Two slot sensors beside a linear module tell the controller where the carriage is. This part travels with the carriage and interrupts their beams, at up to 500 mm/s.

Take the M3 thread in the carriage's table as datum. It lies on the floor of a notch 12 mm wide and 2.5 mm deep. The table's ledge ends 4 mm inboard and 4 mm outboard of the thread. A load plate covers the notch, so nothing may stand above it. The sensors' slots are 5 mm wide, centred 11 mm outboard. Their tops lie 3.5 mm below the notch's floor, the beam 6.5 mm below and the slot's bottom 12.5 mm below.

There is no load beyond handling. Indoor air; 1,000 pieces a year.

A strip of sheet with one bend reaches from the notch over the edge and down into the slot. At this number laser cutting and one bend beat a stamping tool. DC01 steel, zinc-plated, is enough indoors.

The sheet is 2 mm thick because the M3 countersink is 1.7 mm deep. The flag then lies 0.5 mm below the table's face, under the load plate. It is 11.8 mm wide, so the 12 mm notch stops it turning on its single screw.

The blade stands 10 to 12 mm outboard, with 1.5 mm free on each side of the slot. It drops 11 mm, which is 4.5 mm past the beam and 1.5 mm short of the slot's bottom. At 500 mm/s its width covers the beam for about 24 ms. The bend has a 1 mm inner radius.

The part in build123d (millimetres):

```python
"""Sensor flag."""

from build123d import *

CLEARANCE = {2: 2.4, 3: 3.4, 4: 4.5}
COUNTERSINK = 2.24  # ISO 10642 head, in screw diameters
BODY_W = 51
TABLE_Z = 52
NOTCH_DEPTH = 2.5
TABLE_HOLES = (34, 42)
GAP_Y = 6.5
FLAG_T = 2  # thick enough for its countersink
FLAG_W, FLAG_R, FLAG_BOTTOM, FLAG_HEEL = 11.8, 1, 38.5, 3.9


def rounded(outline):
    """A sketch from corners (u, v) or (u, v, radius)."""
    with BuildSketch() as shape:
        with BuildLine():
            Polyline([corner[:2] for corner in outline], close=True)
        make_face()
        for u, v, radius in [corner for corner in outline if len(corner) == 3]:
            fillet(shape.vertices().sort_by_distance((u, v, 0))[0], radius)
    return shape.sketch


FLAG_REACH = BODY_W / 2 + GAP_Y - FLAG_T / 2 - TABLE_HOLES[1] / 2  # from its screw to the blade's inner face
FLAG_DROP = TABLE_Z - NOTCH_DEPTH - FLAG_BOTTOM

with BuildPart() as flag:
    with BuildSketch(Plane.YZ):
        add(rounded([(FLAG_HEEL, 0), (FLAG_HEEL, FLAG_T), (-FLAG_REACH - FLAG_T, FLAG_T, FLAG_R + FLAG_T),
                     (-FLAG_REACH - FLAG_T, -FLAG_DROP), (-FLAG_REACH, -FLAG_DROP), (-FLAG_REACH, 0, FLAG_R)]))
    extrude(amount=FLAG_W / 2, both=True)
    with Locations((0, 0, FLAG_T)):
        CounterSinkHole(CLEARANCE[3] / 2, COUNTERSINK * 3 / 2, counter_sink_angle=90)

result = flag.part
```
